The release knob of a lift table is up on the push handle, and its valve is down on the pump. This part links the two.

- Lower end: a lever 8 mm thick with a 5.2 mm hole.
- Upper end: a lever 5 mm thick with a 5.2 mm hole, 553 mm straight above.
- Both levers have the same middle plane and swing in it, by up to 30 degrees, so both ends must turn freely in their holes.
- Only the side of the levers away from the tank is free for the long run between them.
- It pulls with up to 210 N and never pushes.
- The link must come off with hand tools. It hangs in the open, in a salty, oily workshop.

We need 500 a year.

A single bent wire does this without forks or pins. I take 5 mm S355 rod and bend a 27 leg at each end, both to the same side, 553 apart. The legs are the hinge pins: they turn in the 5.2 holes. Each end is threaded M5 over 12, for a lock nut that stops just short of the lever.

The bends have a radius of 10 on the centre line. The straight of each leg therefore begins at the face of the thicker lever, and the long run lies 14 from the levers' middle plane, on the free side.

That offset sets the stress. 210 N x 14 mm is 2.9 Nm, so with the pull itself at most about 250 N/mm2 in a 5 mm rod, below S355's yield. Because the rod only pulls, its length can't buckle it. Zinc plating protects it.

The model, in CadQuery:

```python
"""Pull rod. Both legs are threaded M5, for lock nuts that leave them free to turn."""

import cadquery as cq

PUMP_Z = 195
RELEASE_SPRING_L = 15
RELEASE_HEAD = 3
RELEASE_PIN_TOP = RELEASE_SPRING_L + RELEASE_HEAD
ROCKER_Z = PUMP_Z + RELEASE_PIN_TOP
LEVER_Z = 766
PULL_ROD_D = 5
PULL_ROD_LEG = 27
PULL_ROD_R = 10

height = LEVER_Z - ROCKER_Z

path = (
    cq.Workplane("YZ")
    .moveTo(-PULL_ROD_LEG, 0)
    .lineTo(-PULL_ROD_R, 0)
    .tangentArcPoint((0, PULL_ROD_R), relative=False)
    .lineTo(0, height - PULL_ROD_R)
    .tangentArcPoint((-PULL_ROD_R, height), relative=False)
    .lineTo(-PULL_ROD_LEG, height)
)

result = (
    cq.Workplane("XZ", origin=(0, -PULL_ROD_LEG, 0))
    .circle(PULL_ROD_D / 2)
    .sweep(path)
)
```
